The dose of a hand pump is set by moving this stop up or down inside a sleeve and locking it with a knob outside. Radii are from the sleeve's axis: jacketed glass at 16.5 mm; the sleeve's inner face at 19.4 mm low down, widening to 20.4 mm, with a 1.8 mm wall and a 5 mm slot; beside the slot, over 26° each way, a rack of saw teeth at 1.105 mm pitch, their square faces up, their crests 0.02 mm and their roots 0.25 mm behind the inner face. The knob has an M3 thread, 5 mm long, that starts 5.3 mm outside the sleeve, and under it a pointer has a pocket of 9.1 x 4.9 mm, its roof 3 mm outside the sleeve, for whatever comes through the slot. A fixed ring of 19.2 mm radius strikes the stop's upper end with 150 N. 10,000 a year; steam at 121 °C.

The stop takes the blow and the knob's pull, so it is glass-filled polypropylene moulded round a stainless M3 x 12 screw. The hexagon head, flush with the inner face, cannot turn in it.

The curved plate is 14 mm long, 16 mm wide and 2.4 mm thick. At the sleeve's narrowest place it clears the glass by 0.5 mm, enough to back out of the 0.25 mm teeth. At the widest it still lies 1.2 mm under the ring's edge.

Twelve teeth on its outer face match the rack, with their square faces down, against the blow. They bear on both sides of the slot, 11 mm in all. With 0.21 mm of overlap that is 12 x 11 x 0.21 = 28 mm². The changing curve costs some of it, so I count on 20 mm², and 150 N gives 7.5 MPa.

A key of 9 x 4.8 mm passes through the slot into the pointer's pocket and keeps both square to the scale.

The part in FreeCAD (millimetres):

```python
"""Sliding stop. The origin is on the sleeve's outer face, at the middle of the stop; z points out of the sleeve and x up the slot."""

from math import cos, pi, radians, sin, tan

import FreeCAD as App
import Part
from FreeCAD import Vector

WALL = 1.8
DRAFT = 0.5
PLAY = 0.2
SLOPE = tan(radians(DRAFT))
BORE = 24
CAPACITY = 50
PER_ML = 1000 / (pi * BORE**2 / 4)
STROKE = CAPACITY * PER_ML
SLEEVE_Z = 99.5
SLEEVE_D = 42.2
ZERO_Z = 226.5
SLOT_W = 5
SLIDER_L, SLIDER_W, SLIDER_T, KEY_L = 14, 16, 2.4, 9
TOOTH = PER_ML / 2
TOOTH_H = 0.25
TEETH = 12
STUD_M = 3
STUD_L = 12
STUD_AF = 5.5
STUD_HEAD = 2
STUD_Z = STUD_HEAD - WALL - SLIDER_T
FULL_Z = ZERO_Z - STROKE


def sleeve_r(z):
    """The sleeve's outer radius at height z, on the scale that has its lower end at SLEEVE_Z."""
    return SLEEVE_D / 2 + (z - SLEEVE_Z) * SLOPE


def key_section(z, radius):
    length, width = KEY_L - 2, SLOT_W - PLAY - 2
    core = Part.makePlane(length, width, Vector(-length / 2, -width / 2, z))
    return core.makeOffset2D(radius).OuterWire


axis, end = sleeve_r(FULL_Z), SLIDER_L / 2
teeth = [((k - TEETH / 2) * TOOTH, high - WALL) for k in range(TEETH + 1) for high in (0, TOOTH_H - 0.02)][:-1]

outline = [(-end, -WALL - SLIDER_T), (end, -WALL - SLIDER_T), (end, -WALL), *teeth[::-1], (-end, -WALL)]
points = [Vector(x, 0, z) for x, z in outline]
profile = Part.Face(Part.makePolygon(points + [points[0]]))
center, along = Vector(0, 0, -axis), Vector(1, 0, 0)
slider = profile.rotated(center, along, -45).revolve(center, along, 90)
slider = slider.common(Part.makeBox(2 * SLIDER_L, SLIDER_W, axis, Vector(-SLIDER_L, -SLIDER_W / 2, -axis / 2)))

key_h = WALL + 3
key = Part.makeLoft(
    [key_section(-WALL - 1, 1), key_section(-WALL - 1 + key_h, 1 - key_h * tan(radians(1)))],
    True,
    True,
)

stud_r = STUD_AF / cos(pi / 6) / 2
corners = [Vector(stud_r * cos(k * pi / 3), stud_r * sin(k * pi / 3), STUD_Z - STUD_HEAD - 1) for k in range(6)]
head = Part.Face(Part.makePolygon(corners + [corners[0]])).extrude(Vector(0, 0, STUD_HEAD + 1))
shank = Part.makeCylinder(STUD_M / 2, STUD_L, Vector(0, 0, STUD_Z))
pocket = head.fuse(shank)

result = slider.fuse(key).cut(pocket)
Part.show(result)
```
